Spring bolt that locks a drive tray into its bay. The datum is the spring's axis at the end that pushes on this part; x points right towards the spring, y to the rear, z up.

- It slides along x in a track 3.5 mm wide, floor at z = -3.7, lid at z = 2.9. The track's side support ends at x = -10.7.
- The tray's left side is at x = -11.375. The bay's slot there is 4 mm long and 2 mm deep; reach at least 1.5 mm into it. The part leaves the tray through an opening whose sill is at z = -3.1.
- Sliding in rearwards, the bay's wall must press it aside. A 50 N tug forwards, felt at x = -12.1, mustn't.
- A lever's round tail, 1.2 mm radius, stands at x = -5.5 below z = -0.35. It draws the part right by 2.34 mm.
- Spring: 3 mm outside, 0.45 mm wire, up to 10.7 N.
- 30,000 a year, V-0 plastic.

The front face is square to the tug and the rear face is a ramp. So the bay's wall pushes the bolt in on the way in, and a pull on the tray has no component that would withdraw it.

The tip reaches x = -13.125, which is 1.75 mm into the slot. Drawn back 2.34 mm, it lies 0.6 mm inside the tray's side.

The bolt is 3.26 mm wide, with 0.12 mm play on each side of the track. Its outer end is 5.55 mm high. The 50 N acts 1.4 mm beyond the support, and the weakest section is the bridge behind it, 2.7 mm high: at most 50 × 1.4 / (2.7 × 3.26² / 6) = 15 MPa. That is low for PA6-GF30 V0, which also keeps the edge stiff.

Behind the tip, a bridge above z = 0 leaves room for the lever's tail, which pushes on a leg at x = -4.3. A 1.9 mm peg centres the spring, whose inside is 2.1 mm.

A two-plate mould parts on the spring's axis and needs no slides.

The model, in CadQuery:

```python
"""Latch hook. Slides across the body; the origin is on the spring's axis, at the spring's seat."""

import cadquery as cq

DRAFT = 0.5
HALF = 33.75 / 2  # E1.S width
FLOOR_Z = 1.5
ROOM_X = 15.1
PIVOT = (-11, -18.3)
TAIL_R = 1.2
TRACK_Y, HOOK_OUT, HOOK_Z, HOOK_TOP = (-11.85, -8.35), 1.75, 5.2, 7.9
SPRING_X = (-5.5, 3.5)

w = (TRACK_Y[1] - TRACK_Y[0]) / 2 - 0.12
tip, heel, foot = (x - SPRING_X[0] for x in (-HALF - HOOK_OUT, -ROOM_X, PIVOT[0] + TAIL_R))
plan = [(tip, -w), (0, -w), (0, w), (tip + HOOK_OUT + 0.1, w), (tip, 0.5 - w)]

hook = cq.Workplane("XY").polyline(plan).close().extrude(HOOK_TOP - HOOK_Z, taper=DRAFT)
hook = hook.union(cq.Workplane("XY").polyline(plan).close().extrude(FLOOR_Z + 0.05 - HOOK_Z))
hook = hook.cut(
    cq.Workplane("XY", origin=(heel, -w, -HOOK_Z)).box(foot - heel, 2 * w, HOOK_Z, centered=False)
)
hook = hook.cut(
    cq.Workplane("XY", origin=(tip, -w, -HOOK_Z)).box(heel - tip, 2 * w, 2.35, centered=False)
)
hook = hook.union(cq.Workplane("YZ", origin=(-0.5, 0, 0)).circle(0.95).extrude(1.9))

result = hook
```
